A lift-out rack holds 100 glass tubes and a waste trough in a fraction collector. This is its outer part: top deck, ends and handles in one. Datum: the rack's middle, at the level of its feet.

- Tubes: 15 mm in diameter, 10 x 10 at 20 mm pitch, centred at x 60. They stand on a floor 5 high, with rims at 105; fingers must be able to grip them.
- Trough: 102 x 202, centred at x -94, lifts out upward.
- The rack stands in a tray 325.4 x 220.4 inside, whose walls are 15.2 high and 222 apart outside in y.
- A lower deck and the floor, both 322 long, are spot welded between the ends on laps 200 wide. The lower deck's top is 26 above the feet.
- Each end takes a snap-in hand-hole liner: cut-out 102 x 26, flange 110 x 34.
- Full contents weigh about 4 kg.
- Washed often, in contact with solvents.
- 300 a year.

Solvents and washing call for stainless steel, and a hundred holes for a laser. I fold the frame, 324 x 224 mm outside, from one larger 1 mm sheet, and polish it after spot welding.

The deck is 76 mm above the feet, so 29 mm of each tube stands out to be gripped. Holes of 15.8 mm let tubes drop in easily and leave 4.2 mm of metal between them. The trough's opening is 103.5 x 207 mm. Lips 7 mm deep all round stiffen the perforated deck.

The end walls are 204 mm wide and run down to feet of 218.6 mm, which locate the rack in the tray with 0.9 mm of play a side; along x it has 0.7. The deck itself is deeper than the tray's inside, but it lies far above the tray's walls. The hand hole, at the trough's end only, is centred 49 mm up, so the liner's flange fits between the lower deck and the top lip.

The wall at the tubes' end has no hand hole: the last tubes stand only 3.5 mm behind it, so fingers couldn't reach through and would press on glass. A stainless folding handle is spot welded on there instead, before the lower deck and the floor go in: about 100 mm wide, of 6 mm bar, stopping square to the wall with 35 mm of room for the fingers, and folding down to within 10 mm of the wall, as the housing's side is 11.8 mm away. Its hinge is 60 mm above the feet, so it hangs no lower than 60 - 35 - 6 = 19 mm, clear of the tray's 15.2 mm walls. It swings out once the tray is drawn from the housing.

The handle is a piece of its own, which I ask the lead engineer to add. It takes the place of the liner that the brief wants at this end, so that departure needs the lead engineer's agreement too.

The part in FreeCAD (millimetres):

```python
"""Rack frame."""

import FreeCAD as App
import Part
from FreeCAD import Vector

PITCH = 20
ROWS = 10
TUBE_HOLE = 15.8
FIELD_X = 60
RACK, RACK_T = (324, 224), 1
TOP_DECK = 76
DECK_LIP = 7
END_WALL, RACK_FOOT = 204, (218.6, 14)
LINER_CUT = (102, 26)
LINER_H = 49
TROUGH, TROUGH_X, TROUGH_PLAY = (102, 202, 91), -94, (1.5, 5)
X, Z = Vector(1, 0, 0), Vector(0, 0, 1)


def folded(length, width, t, r):
    """Bent sheet along x with a lip down each side: t is its thickness, r is the inside radius."""
    def block(w, top, radius):
        low = TOP_DECK - DECK_LIP
        b = Part.makeBox(length, w, top - low, Vector(-length / 2, -w / 2, low))
        bends = [e for e in b.Edges
                 if abs(e.CenterOfMass.z - top) < 1e-4 and abs(abs(e.CenterOfMass.y) - w / 2) < 1e-4]
        return b.makeFillet(radius, bends)

    return block(width, TOP_DECK, r + t).cut(block(width - 2 * t, TOP_DECK - t, r))


def rounded_box(size, corner, axis, r):
    """A box from its low corner, with its edges along axis rounded."""
    b = Part.makeBox(*size, corner)
    edges = [e for e in b.Edges
             if (e.Vertexes[1].Point - e.Vertexes[0].Point).cross(axis).Length < 1e-6]
    return b.makeFillet(r, edges)


TUBES = [(FIELD_X + PITCH * (i - (ROWS - 1) / 2), PITCH * (j - (ROWS - 1) / 2)) for j in range(ROWS) for i in range(ROWS)]


def deck_holes():
    z = TOP_DECK - RACK_T
    holes = [Part.makeCylinder(TUBE_HOLE / 2, RACK_T, Vector(tx, ty, z)) for tx, ty in TUBES]
    length, width = TROUGH[0] + TROUGH_PLAY[0], TROUGH[1] + TROUGH_PLAY[1]
    holes.append(rounded_box((length, width, RACK_T), Vector(TROUGH_X - length / 2, -width / 2, z), Z, 1))
    return holes


x, y = RACK[0] / 2, RACK[1] / 2

# top deck with its lips
deck = folded(2 * (x - 2 * RACK_T), RACK[1], RACK_T, RACK_T)

# lips at its ends, which run on to the corners
end_lips = folded(2 * (y - 2 * RACK_T - 0.3), RACK[0], RACK_T, RACK_T).rotated(Vector(0, 0, 0), Z, 90)
frame = deck.fuse(end_lips).removeSplitter()

# end walls
walls = []
for wall_x in (-x, x - RACK_T):
    walls.append(Part.makeBox(RACK_T, END_WALL, TOP_DECK - DECK_LIP, Vector(wall_x, -END_WALL / 2, 0)))
    # feet that fit the tray
    walls.append(rounded_box((RACK_T, *RACK_FOOT), Vector(wall_x, -RACK_FOOT[0] / 2, 0), X, 2))
frame = frame.multiFuse(walls).removeSplitter()

# hand hole at the trough's end; the tubes' end stays whole for a welded folding handle
hand_hole = rounded_box((x, *LINER_CUT), Vector(-x, -LINER_CUT[0] / 2, LINER_H - LINER_CUT[1] / 2), X, 8)
frame = frame.cut(hand_hole)

result = frame.cut(deck_holes()).removeSplitter()
Part.show(result)
```
